A self-driving cart's drive wheel turns on a fixed axle, held in the head of an aluminium arm. This part clamps the axle there and keeps it from turning. All heights are from the axle's axis.

The axle is of 42CrMo4, 16 mm in diameter with a 10 mm bore for the motor's leads, and has a flat 7 mm below the axis, 40 mm long. The arm has a notch under it, 56 mm wide across the axle and open at both ends of its 40 mm thickness. The notch's face is 6.5 mm below the axis and has four M6 threads, 13 mm deep, spaced 28 mm across the axle and 22 mm along it. Nothing may hang lower than 28 mm.

The motor's reaction is 16 N m at its peak, in both directions. The wheel pries at the axle with up to 800 N, 54 mm outside the arm. We need 400 a year.

The flat lies 0.5 mm below the notch's face, so a plain plate bears on the flat alone and all the screws' force goes into the clamp. I make it 42 × 38 × 10 mm with four 6.6 mm holes.

At 6 kN a screw, 24 kN presses on a flat 7.7 mm wide. The axle can't lift an edge below 24 kN × 3.8 mm = 91 N m, far above 16.

The axle is hollow, so the clamp also bends its wall. The force enters at the flat's edges, 2.7 mm inside the middle of the axle's sides: 12 kN × 2.7 mm = 32 N m. The 2 mm wall at the flat and the 3 mm side share it. Quenched and tempered, with a yield of 750 MPa, they give way only at 38 × (2² + 3²) / 4 × 750 = 93 N m, so the axle holds. But the thin wall's surface is near its yield by then, so 6 kN, about 7 N m on the key, is the most for a screw.

The plate bends over the flat: 12 kN × 10.2 mm on a section of 38 × 10 mm is 193 MPa. That would bring a soft aluminium plate to its yield, so it is S355, laser-cut, drilled and zinc plated. M6 × 20 screws then have 9.5 mm of thread in the aluminium, and their heads end 23 mm below the axis.

The part in build123d (millimetres):

```python
"""Axle cap. z is up from its underside, which lies 17 mm below the axle's axis; x runs across the axle."""

from build123d import *

CLEAR = {2.5: 2.7, 3: 3.4, 4: 4.5, 5: 5.5, 6: 6.6}  # clearance holes, ISO 273
CAP = (42, 38, 10)
CAP_PITCH = (28, 22)


def grid(x, y):
    """The corners of a rectangular pattern."""
    return [(i * x / 2, j * y / 2) for i in (-1, 1) for j in (-1, 1)]


def panel(plane, middle, width, height, radius):
    """A rectangle with round corners."""
    with BuildSketch(plane) as sketch:
        with Locations(middle):
            RectangleRounded(width, height, radius)
    return sketch.sketch


def pierce(places, d, reach=12):
    """Round holes in the piece being built, at places or at points of its XY plane."""
    with BuildSketch(*[Plane(p if isinstance(p, Location) else Pos(p)) for p in places]) as holes:
        Circle(d / 2)
    extrude(holes.sketch, amount=reach, both=True, mode=Mode.SUBTRACT)


with BuildPart() as cap:
    extrude(panel(Plane.XY, (0, 0), *CAP[:2], 3), amount=CAP[2])
    pierce(grid(*CAP_PITCH), CLEAR[6])

result = cap.part
```
